Design the right side panel of a disinfection robot's housing. It hides the electrics and sits right below the UV-C lamps. Origin: on the floor, midway between the drive wheels.
- Foot: 215 mm high, 266 mm from the centre line, reaching 366 mm ahead and 368 mm behind. Three lugs, glued inside the wall after forming, are screwed to the deck from below.
- Inner edge: 2 mm from the centre strips, which end 74 mm from the centre line. Their roof rises from 466 mm, at 306 mm ahead, to 632 mm, at 300 mm behind.
- Top: a round plate for the lamp tower, centred 45 mm behind the origin, its upper face at 639 mm. Two M4 threads lie 138 mm out, 57 mm ahead of and behind its centre.
- 50 m³/h of warm air must leave, away from the front.
- The panel comes off sideways, with the tower standing.
- It is wiped with disinfectant. 400 a year.

The panel is over 700 mm long and curved both ways, so at 400 a year I thermoform it over a raised tool and trim it on a router. It is 3 mm ASA, painted white; the paint keeps the lamps' UV-C off the plastic.

Every wall leans for release: the sides by 3.2°, and the collar round the tower as a cone of 27° from the vertical. The roof meets the wall over a 10 mm radius. The roof continues the strips' line, dropping slightly outward so that liquid runs off. Formed sheet can't follow a sharp valley, so the crease between roof and collar has a 6 mm radius on the tool, which leaves 3 mm on the panel's outside. I ask the designer of the centre strips for the same radius, so that the crease runs on across the seams.

The collar's top lies on the tower's plate, with 5.5 mm holes for the two M4 screws, since a formed panel varies more than a cut one. It is cut open at 142 mm radius, so the panel draws off sideways.

Air leaves through twelve slots of 64 × 6 mm in the rear wall. They total 45 cm², so 50 m³/h passes at about 3 m/s.

The model, in FreeCAD, which still lacks the three lugs:

```python
"""Right flank."""

import math
import FreeCAD as App
import Part
from FreeCAD import Vector

UP = Vector(0, 0, 1)
LEFT = Vector(1, 0, 0)
REAR = Vector(0, 1, 0)
CLEAR = {3: 3.4, 4: 4.5, 5: 5.5, 6: 6.6, 8: 9}  # ISO 273 clearance holes
LENGTH = 750
WIDTH = 550
HOUSING_Z = 215
COLLAR_Z = 642
CAP_Z = 1645
TOWER_Y = 45
SHELL, SEAM, LEAN_ANGLE = 3, 2, 3.2
LEAN = math.tan(math.radians(LEAN_ANGLE))
HOUSING_PLAN = (266, 366, 368, 1200, 155, 3000, 30)
ROOF = [(-400, 409), (-306, 466), (-165, 534), (-15, 586), (145, 619), (300, 632), (400, 634)]  # y, z along the middle
ROOF_CROWN, ROOF_SPAN, ROOF_EDGE = 13, 300, 10
COLLAR_R, COLLAR_ANGLE, COLLAR_EDGE, COLLAR_DEPTH = 162, 27, 6, 135
COLLAR_CREASE = 3  # outside; the tool's radius is one wall more
COLLAR_BORE_R, COLLAR_SCREW_R = 142, 149.5
STRIP_HALF = 75
STOP_Y = (-306, 275)
VENT_PITCH = 15
OUTLET, OUTLET_X, OUTLET_Z, OUTLET_COUNT = (64, 6), 178, 502, 12
LAMPS = 8
LAMP_ANGLES = [360 / LAMPS * k for k in range(LAMPS)]
BETWEEN = [a + 180 / LAMPS for a in LAMP_ANGLES]


def polar(r, angle, z=0, y=0):
    return Vector(r * math.cos(math.radians(angle)), y + r * math.sin(math.radians(angle)), z)


def holes(points, d, length=20):
    """Upright cylinders that cut holes through the wall at each point."""
    return [Part.makeCylinder(d / 2, length, p - UP * (length / 2), UP) for p in points]


def block(x, y, z):
    """A box between two limits on each axis."""
    return Part.makeBox(abs(x[1] - x[0]), abs(y[1] - y[0]), abs(z[1] - z[0]), Vector(min(x), min(y), min(z)))


def plan(sizes, inset=0, lean=0):
    """An outline in plan: bowed ends, straight sides, round corners. Lean moves the walls in and keeps the corners' radii."""
    half, front, rear, front_arc, front_r, rear_arc, rear_r = sizes
    x = half - inset - lean

    def end(way, centre_y, arc, r):
        """Points on the left half of one end, from the side wall to the middle."""
        centre = Vector(0, centre_y, 0)
        corner = Vector(x - r, centre_y + way * math.sqrt((arc - r) ** 2 - (x - r) ** 2), 0)
        out = (corner - centre).normalize()
        between = (out + LEFT).normalize()
        return corner + LEFT * r, corner + between * r, corner + out * r, centre + REAR * (way * arc)

    def flip(p):
        return Vector(-p.x, p.y, p.z)

    r1, r2, r3, r4 = end(1, rear - rear_arc, rear_arc - inset - lean, rear_r - inset)
    f1, f2, f3, f4 = end(-1, front_arc - front, front_arc - inset - lean, front_r - inset)
    curves = [
        Part.LineSegment(f1, r1),
        Part.Arc(r1, r2, r3),
        Part.Arc(r3, r4, flip(r3)),
        Part.Arc(flip(r3), flip(r2), flip(r1)),
        Part.LineSegment(flip(r1), flip(f1)),
        Part.Arc(flip(f1), flip(f2), flip(f3)),
        Part.Arc(flip(f3), f4, f3),
        Part.Arc(f3, f2, f1),
    ]
    return Part.Wire([c.toShape() for c in curves])


def spline(points):
    curve = Part.BSplineCurve()
    curve.interpolate(points)
    return curve.toShape()


def roof_points(wall):
    """The roof's points on its middle line, moved in by the wall."""
    line = spline([Vector(0, y, z) for y, z in ROOF])
    points = []
    for y, z in ROOF:
        low, high = line.FirstParameter, line.LastParameter
        for _ in range(50):
            middle = (low + high) / 2
            low, high = (middle, high) if line.valueAt(middle).y < y else (low, middle)
        normal = LEFT.cross(line.tangentAt(low)).normalize()
        points.append(Vector(0, y, z) - normal * wall)
    return points


def housing_body(wall=0):
    """The housing as one solid, run on below its rim; with a wall, the room inside it."""
    sections = []
    middle_line = roof_points(wall)
    for x, drop in ((-ROOF_SPAN, ROOF_CROWN), (0, 0), (ROOF_SPAN, ROOF_CROWN)):
        points = [p + Vector(x, 0, -drop) for p in middle_line]
        first, last = points[0], points[-1]
        last_top = Vector(x, last.y, 2 * COLLAR_Z)
        first_top = Vector(x, first.y, 2 * COLLAR_Z)
        sections.append(Part.Wire([
            spline(points),
            Part.LineSegment(last, last_top).toShape(),
            Part.LineSegment(last_top, first_top).toShape(),
            Part.LineSegment(first_top, first).toShape(),
        ]))
    sky = Part.makeLoft(sections, True, False, False, 8)

    slope = math.tan(math.radians(COLLAR_ANGLE))
    top_r = COLLAR_R + wall * (slope - math.hypot(1, slope))
    top_z = COLLAR_Z - wall
    base = Vector(0, TOWER_Y, top_z - COLLAR_DEPTH)
    collar = Part.makeCone(top_r + COLLAR_DEPTH * slope, top_r, COLLAR_DEPTH, base, UP)
    collar.rotate(base, UP, 90)
    rim = [e for e in collar.Edges if abs(e.BoundBox.ZMin - top_z) < 0.01]
    collar = collar.makeFillet(COLLAR_EDGE - wall, rim)

    outlines = []
    for z in (HOUSING_Z - 30, COLLAR_Z + 10):
        outlines.append(plan(HOUSING_PLAN, wall, LEAN * (z - HOUSING_Z)).translated(Vector(0, 0, z)))
    body = Part.makeLoft(outlines, True, True)
    body = body.cut(sky)
    roof = max(body.Faces, key=lambda f: f.CenterOfMass.z)
    body = body.makeFillet(ROOF_EDGE - wall, roof.Edges)
    body = body.fuse(collar).removeSplitter()
    cone = [f for f in body.Faces if isinstance(f.Surface, Part.Cone) and abs(f.Surface.Axis.z) > 0.99
            and f.BoundBox.XLength < 2 * (top_r + COLLAR_DEPTH * slope) + 1
            and f.BoundBox.ZMin > base.z][0]
    crease = [e for e in cone.Edges if isinstance(e.Curve, Part.BSplineCurve)]  # where the collar meets the roof
    return body.makeFillet(COLLAR_CREASE + wall, crease)


def housing_shell():
    """The whole housing, from which its four panels are cut."""
    shell = housing_body()
    shell = shell.cut(block((-WIDTH, WIDTH), (-LENGTH, LENGTH), (0, HOUSING_Z)))
    shell = shell.cut(housing_body(SHELL))
    shell = shell.cut(holes([Vector(0, TOWER_Y, COLLAR_Z)], 2 * COLLAR_BORE_R))
    return shell.cut(holes([polar(COLLAR_SCREW_R, a, COLLAR_Z, TOWER_Y) for a in BETWEEN], CLEAR[5]))  # M4, with room for a formed panel


def outlets(side):
    """The slots in a flank's rear wall, through which the warm air leaves."""
    length, width = OUTLET
    r = width / 2
    s = length / 2 - r
    slots = []
    for k in range(OUTLET_COUNT):
        at = Vector(side * OUTLET_X, STOP_Y[1], OUTLET_Z + (k - (OUTLET_COUNT - 1) / 2) * VENT_PITCH)
        a, b = at + Vector(-s, 0, -r), at + Vector(s, 0, -r)
        c, d = at + Vector(s, 0, r), at + Vector(-s, 0, r)
        outline = Part.Wire([
            Part.LineSegment(a, b).toShape(),
            Part.Arc(b, at + Vector(s + r, 0, 0), c).toShape(),
            Part.LineSegment(c, d).toShape(),
            Part.Arc(d, at + Vector(-s - r, 0, 0), a).toShape(),
        ])
        slots.append(Part.Face(outline).extrude(REAR * LENGTH))
    return slots


side = -1

panel = housing_shell()
panel = panel.common(block((side * (STRIP_HALF + SEAM / 2), side * WIDTH), (-LENGTH, LENGTH), (0, CAP_Z)))
panel = panel.cut(outlets(side))

result = panel
Part.show(result)
```
